- A camera yoke rolls about a central axis. The motor on one arm makes it heavy by about 6 kg mm; this part, in whatever number is needed, goes on the opposite arm to cancel that.
- The arm's flat outer face stands 59 mm from the roll axis. It has two M3 threads, 17 mm above and below the tilt axis. They go right through the arm, which is 5 mm thick. The ball that holds the cameras tilts 2 mm from the arm's inner face.
- Camera leads leave an 8 mm hole on the tilt axis and run off to the rear. They twist and mustn't rub on an edge.
- A circuit board begins 34 mm behind the tilt axis. A drum leaves 19 mm of room outside the arm.
- Units differ, so the balance must be adjustable in steps of no more than 2 kg mm. There are 200 yokes a year.

Adjustable steps suggest a stack of equal plates. Each is laser-cut from 2 mm stainless steel, which is dense, needs no coating and stays flat. Aluminium would need a stack of about 21 mm, and there are only 19.

A disc of 50 mm, less its cut-outs, weighs 24 g. In a stack of four its mean distance from the roll axis is 63 mm, so each plate counts 1.5 kg mm and four give 6.1. The stack is 8 mm thick, and two M3 x 12 screws hold it, with 4 mm of thread in the arm. Their length must change with the stack, by 2 mm a plate: M3 x 10 for three plates, M3 x 14 for five. On two plates an M3 x 12 would stick out 3 mm inside the arm and jam the ball.

A slot 14 mm wide runs from the rear edge to 7 mm past the centre. The leads lie in it with room to twist, and a plate can be added or removed without unplugging them. The disc ends 9 mm short of the circuit board. Tumbling takes off the sharp edges.

The model, in FreeCAD:

```python
"""Balance weight."""

import math

import FreeCAD as App
import Part
from FreeCAD import Vector

WEIGHT_R = 25
WEIGHT_T = 2
WEIGHT_GAP = 14
WEIGHT_SCREWS = [(0, -17), (0, 17)]
CLEAR = {2: 2.4, 2.5: 2.9, 3: 3.4, 4: 4.5}  # clearance holes


def plate(face, thickness):
    """A flat piece, half of it to each side of z = 0."""
    return face.translated(Vector(0, 0, -thickness / 2)).extrude(Vector(0, 0, thickness))


# open to the rear, for the camera leads
r = WEIGHT_GAP / 2
x = -math.sqrt(WEIGHT_R**2 - r**2)
outline = Part.Wire([
    Part.Arc(Vector(x, -r, 0), Vector(WEIGHT_R, 0, 0), Vector(x, r, 0)).toShape(),
    Part.LineSegment(Vector(x, r, 0), Vector(0, r, 0)).toShape(),
    Part.Arc(Vector(0, r, 0), Vector(r, 0, 0), Vector(0, -r, 0)).toShape(),
    Part.LineSegment(Vector(0, -r, 0), Vector(x, -r, 0)).toShape(),
])
holes = [
    Part.Wire([Part.Circle(Vector(px, py, 0), Vector(0, 0, 1), CLEAR[3] / 2).toShape()])
    for px, py in WEIGHT_SCREWS
]
weight = Part.makeFace([outline] + holes, "Part::FaceMakerBullseye")

result = plate(weight, WEIGHT_T)
Part.show(result)
```
